Between an actuator's motor and its screw, two joined gears turn on a fixed 8 mm pin. This part is the smaller gear, and it carries the larger one. Datum: the rear shim's face; z runs forward.
- It drives a 65-tooth gear, module 1, 20°, without profile shift, 8.4 mm wide from z 1.5. The axes are 42 mm apart.
- The larger gear has a 16 mm bore, 7.8 mm long. Its rear face lies at z 10.9.
- The front shim is at z 19.0; leave about 0.5 mm of float.
- Bearings: two drawn-cup needle bearings, 8×12×8 mm.
- Worst load: the driven gear's clutch slips at 7.5 N m, in either direction. Speed: 513 rpm.
- Greased for life, −25 to 65 °C.
- 8,000 a year.

The centre distance leaves 2 × 42 − 65 = 19 teeth. When the clutch slips, they carry 7.5 N m / 32.5 mm = 231 N. I hob them in 16MnCr5 and case-harden them, for hard flanks on a tough core.

The teeth are 10.6 mm long, so they cover the driven gear's 8.4 mm wherever the float puts them. The seat for the larger gear is 16.03 mm across, just under the 16.5 mm tooth root. So the hob runs out freely over it, and the tooth ends form the shoulder that the gear is pressed against. With 0.03 mm of interference the seat has to pass on 231 × 9.5 / 8 = 274 N.

The 11.99 mm bore holds both needle cups by a press fit and leaves 2.3 mm of steel under the tooth roots. Bore and seat are ground in one holding, so the larger gear runs true to the pin. At 18.5 mm overall, the part floats 0.5 mm between its shims.

The model, in CadQuery:

```python
"""Cluster pinion. Runs on two needle bearings; the wheel is pressed onto its seat.

z = 0 is the pinion's rear face, 0.25 mm ahead of the rear shim's face when the float is shared equally.
"""

import math
import cadquery as cq

LEAD_IN = 0.5
MODULE = 1
PRESSURE_ANGLE = 20
BACKLASH = 0.06
CLUSTER_TEETH = 19
CLUSTER_L = 18.5
CLUSTER_W = 10.6
CLUSTER_BORE = 11.99
CLUSTER_SEAT_D = 16.03


def polar(r, degrees):
    return cq.Vector(r * math.cos(math.radians(degrees)), r * math.sin(math.radians(degrees)), 0)


def teeth(count, shift=0, turn=0):
    """Involute spur teeth; the first points along x, turned by so many degrees."""
    pitch_r, alpha = MODULE * count / 2, math.radians(PRESSURE_ANGLE)
    base, tip, root = pitch_r * math.cos(alpha), pitch_r + MODULE * (1 + shift), pitch_r - MODULE * (1.25 - shift)
    thick = MODULE * (math.pi / 2 + 2 * shift * math.tan(alpha)) - BACKLASH

    def half(r):
        a = math.acos(min(base / r, 1))
        return math.degrees(thick / 2 / pitch_r + math.tan(alpha) - alpha - math.tan(a) + a)

    foot = root + 0.3 * MODULE
    middle = (max(base, foot) + tip) / 2
    blend = half(foot) + math.degrees(0.25 * MODULE / root)
    tooth = []
    for side in (1, -1):
        flank = cq.Edge.makeThreePointArc(*[polar(r, side * half(r)) for r in (tip, middle, foot)])
        fillet = cq.Edge.makeTangentArc(polar(foot, side * half(foot)), flank.tangentAt(1), polar(root, side * blend))
        tooth += [flank, fillet]
    tooth.append(cq.Edge.makeThreePointArc(polar(tip, half(tip)), polar(tip, 0), polar(tip, -half(tip))))
    tooth.append(
        cq.Edge.makeThreePointArc(polar(root, 360 / count - blend), polar(root, 180 / count), polar(root, blend))
    )
    return cq.Wire.assembleEdges(
        [
            edge.rotate(cq.Vector(0, 0, 0), cq.Vector(0, 0, 1), turn + 360 * i / count)
            for i in range(count)
            for edge in tooth
        ]
    )


seat = (
    cq.Workplane("XY", origin=(0, 0, CLUSTER_W))
    .circle(CLUSTER_SEAT_D / 2)
    .extrude(CLUSTER_L - CLUSTER_W)
    .faces(">Z")
    .edges()
    .chamfer(LEAD_IN)
)

pinion = (
    cq.Workplane("XY")
    .add(teeth(CLUSTER_TEETH, turn=-90))
    .toPending()
    .extrude(CLUSTER_W)
    .union(seat)
    .cut(cq.Workplane("XY").circle(CLUSTER_BORE / 2).extrude(CLUSTER_L))
)

result = pinion
```
